When the elbow opens under load, an arc is drawn along a plastic nose on the end of its copper contact rod. The nose needs a core that ties it to the rod, stiff enough for side knocks and unable to conduct once the copper has left the contact.

Datum: the rod's front end. The rod has a bore of 7.2 mm, 12.5 mm deep, and its copper wall can be squeezed in by about 0.6 mm a side. The nose is moulded round your part. It is 12.7 mm across and ends 50.5 mm in front of the datum; its tip must be all plastic. Neither joint may slip when the contact drags on the nose. Volume is 100,000 a year.

Stiff, strong lengthwise and insulating: that describes pultruded glass-fibre rod, which also comes in the right diameter and only needs sawing, chamfering and grooving.

The pin is 7 mm across, an easy fit in the 7.2 mm bore. It is 59.5 mm long. Of this, 12 mm sits in the rod and 47.5 mm in the nose, which leaves 3 mm of plastic over its end.

Two grooves, each 4 mm wide and 6 mm across at the floor, do the holding. The copper wall is crimped into one, centred 5.5 mm inside the rod. Plastic flows into the other, 7 mm in front. Behind the crimp, 4.5 mm of pin remains, less the end's chamfer, so to pull out it would have to shear about π × 6 × 4.2 = 79 mm² along the fibres.

An 0.8 mm chamfer on the pin's rear end helps it into the bore.

The model, in OpenSCAD:

```openscad
// Follower pin. z = 0 is the end of the rod.

$fn = 96;

FLAT_Y = -4.5;
CHAMFER = 0.8;
TIP_Y = -148;
ROD_L = 93;
PIN_D = 7;
PIN_SEAT = 12;
TIP_COVER = 3;
KEY_D = 6;
KEY_W = 4;
CRIMP_Z = -5.5;
KEY_Z = 7;
FOLLOWER_L = FLAT_Y - TIP_Y - ROD_L;
PIN_END = FOLLOWER_L - TIP_COVER;

module pin() {
    rotate_extrude()
        difference() {
            polygon([
                [0, -PIN_SEAT],
                [PIN_D / 2 - CHAMFER, -PIN_SEAT],
                [PIN_D / 2, -PIN_SEAT + CHAMFER],
                [PIN_D / 2, PIN_END],
                [0, PIN_END]
            ]);
            for (z = [CRIMP_Z, KEY_Z])
                translate([PIN_D / 2, z])
                    square([PIN_D - KEY_D, KEY_W], center = true);
        }
}

pin();
```
